Design the conducting cage of a two-pole induction rotor that gives 3.5 N m on 50 Hz with at most 10% slip when cold. Its laminated core is 64 mm across and 100 long. It has 18 closed slots, skewed by 15 degrees over that length, each 45 mm² and ending 0.55 mm under the surface. A slot begins at a radius of 21.2 mm and widens outward from 3.1 to 6.7, measured before its corners are rounded by 1.8 at the inner end and 2.7 at the outer. From either core face, 20 mm of length is free before the bearings. The shaft there is up to 22 mm across, and the winding heads begin at a radius of 33.4. The foundry keeps a single aluminium alloy, which conducts at 23% of copper. Yearly need: 20,000.

Closed, twisted slots can't take loose bars, so the cage is die-cast straight into the core, in the foundry's A380. The slots fix the bars; the end rings are mine to size.

In a two-pole cage with 18 bars, a ring carries 1 / (2 sin 10°) = 2.9 times the current of one bar. To match the bars' current density it would need 130 mm². With such a poor conductor I use the free space and make it 178 mm²: 9 mm thick, from a radius of 11.5 to 31.8. The ring then runs at about three quarters of the bars' density.

The inner edge clears the 22 mm shaft by 0.5, and the outer edge stays just inside the core's surface. Both taper toward the free end for release. I expect about 8% slip cold, to be confirmed on a brake.

The part in FreeCAD (millimetres):

```python
"""Rotor cage."""

import math

import FreeCAD as App
import Part
from FreeCAD import Vector

ROTOR_R = 32
CORE_L = 100
SLOTS = 24
BARS, BAR_R, BAR_FOOT, SKEW, END_RING = 18, ROTOR_R - 0.55, 21.2, 360 / SLOTS, 9  # 1.55 T in the teeth, 1.7 T in the yoke

ORIGIN, Z_AXIS = Vector(0, 0, 0), Vector(0, 0, 1)


def outline(*corners):
    """A polygon; a third number rounds that corner."""
    points = [Vector(c[0], c[1], 0) for c in corners]
    starts, ends, arcs = [], [], []
    for i, corner in enumerate(corners):
        p = points[i]
        if len(corner) < 3:
            starts.append(p)
            ends.append(p)
            arcs.append(None)
            continue
        radius = corner[2]
        back = (points[i - 1] - p).normalize()
        ahead = (points[(i + 1) % len(points)] - p).normalize()
        half = back.getAngle(ahead) / 2
        setback = radius / math.tan(half)
        middle = p + (back + ahead).normalize() * (radius / math.sin(half) - radius)
        starts.append(p + back * setback)
        ends.append(p + ahead * setback)
        arcs.append(Part.Arc(starts[i], middle, ends[i]).toShape())

    edges = []
    for i, arc in enumerate(arcs):
        if arc:
            edges.append(arc)
        edges.append(Part.LineSegment(ends[i], starts[(i + 1) % len(starts)]).toShape())
    return Part.Face(Part.Wire(edges))


def turned(*corners):
    """Revolves a half section of (r, z) corners."""
    section = outline(*corners).rotated(ORIGIN, Vector(1, 0, 0), 90)
    return section.revolve(ORIGIN, Z_AXIS, 360)


def rotor_bar():
    """Drop-shaped, and skewed by one stator slot."""
    section = outline((BAR_FOOT, -1.55, 1.8), (BAR_R, -3.35, 2.7), (BAR_R, 3.35, 2.7), (BAR_FOOT, 1.55, 1.8))
    spine = Part.Wire([Part.LineSegment(ORIGIN, Vector(0, 0, CORE_L)).toShape()])
    helix = Part.makeHelix(CORE_L * 360 / SKEW, CORE_L, 1)
    sweep = Part.BRepOffsetAPI.MakePipeShell(spine)
    sweep.setAuxiliarySpine(helix, False, 0)
    sweep.add(section.OuterWire)
    sweep.build()
    sweep.makeSolid()
    return sweep.shape()


bar = rotor_bar()
cage = [bar.rotated(ORIGIN, Z_AXIS, i * 360 / BARS) for i in range(BARS)]
for near, far in ((0, -END_RING), (CORE_L, CORE_L + END_RING)):
    cage.append(turned((11.5, near), (ROTOR_R - 0.2, near), (ROTOR_R - 0.7, far, 1), (12, far, 1)))

result = cage[0].multiFuse(cage[1:]).removeSplitter()
Part.show(result)
```
